Design the insulation behind an oven cavity that reaches 480 °C in self-cleaning; a cut-out may let it rise to 530 °C.

- The space is 24 mm deep, from the rearmost point of the cavity back to a steel shield. Two identical pieces fill it, one behind the other, so 40,000 are needed a year.
- From the cavity's centre, side insulation stands at x = ±314, the floor's at z = -253 and the roof's at z = 230.
- A heater draws out rearward through an opening 424 wide, between z = -253 and -229, which felt of its own fills.
- Three heater legs, up to 6.6 mm thick, pass at x = -25, 0 and 25, z = 210, and a 9 mm sensor at (-1, 193).
- A 6 mm stem passes at (150, 150).
- Two supports, 18 wide and 32 high, stand at (±270, -150).
- It is put on from behind, over all of these except the stem and the heater that draws out, which are fitted later.

Needled glass-fibre felt stands 550 °C, which leaves a margin over the cut-out's 530. It is 12 mm thick and cut on a steel-rule die, so every opening is made in one stroke.

The outline is 628 x 483 and fills the space edge to edge, as any gap would be a heat path. A 424 x 24 notch at the bottom leaves the heater free to draw out.

Legs and sensor are so close that separate holes would leave weak strips between them. They share one T-shaped opening: 62 x 12 for the legs, with a 14 wide stem down to the sensor. The cut-out's stem has a 12 mm hole. The supports have 22 x 36 openings, 2 mm clear all round, so that the felt can be pushed on by hand.

The part in OpenSCAD (millimetres):

```openscad
// Lower rear insulation, lying flat: x and y are the brief's x and z, from the cavity's centre, and z points toward the cavity.

$fn = 96;

T = 1;  // the cavity's sheet
CAV_W = 626;
SENSOR_AT = [-1, 193];
BROIL_Z = 210;
BAKE_Z = -241;
LEG_X = 25;
DUCT_Z = 254;
MAT_T = 12;
MAT_W = CAV_W + 2 * T;
HATCH = [424, 2 * MAT_T];
PAN_LOW = BAKE_Z - MAT_T;
STAYS = [[-270, -150], [270, -150]];
STAY_W = 18;
STAY_H = 32;
CUTOUT_AT = [150, 150];

function mirrored(half) =
    concat(half, [for (i = [len(half) - 1 : -1 : 0]) [-half[i].x, half[i].y]]);

r = MAT_T / 2;
hatch = HATCH.x / 2;
face = mirrored([
    [hatch, BAKE_Z + MAT_T],
    [hatch, PAN_LOW],
    [MAT_W / 2, PAN_LOW],
    [MAT_W / 2, DUCT_Z - 2 * MAT_T]
]);

module broil() {
    // inner corners rounded by 1, outer ones by 5
    offset(r = -1) offset(delta = 1)
        offset(r = 5) offset(delta = -5)
            polygon(mirrored([
                [r + 1, SENSOR_AT.y - r],
                [r + 1, BROIL_Z - r],
                [LEG_X + r, BROIL_Z - r],
                [LEG_X + r, BROIL_Z + r]
            ]));
}

module stays() {
    for (p = STAYS)
        translate(p)
            offset(r = 2) offset(delta = -2)
                square([STAY_W + 4, STAY_H + 4], center = true);
}

linear_extrude(MAT_T)
    difference() {
        polygon(face);
        broil();
        stays();
        translate(CUTOUT_AT) circle(MAT_T / 2);
    }
```
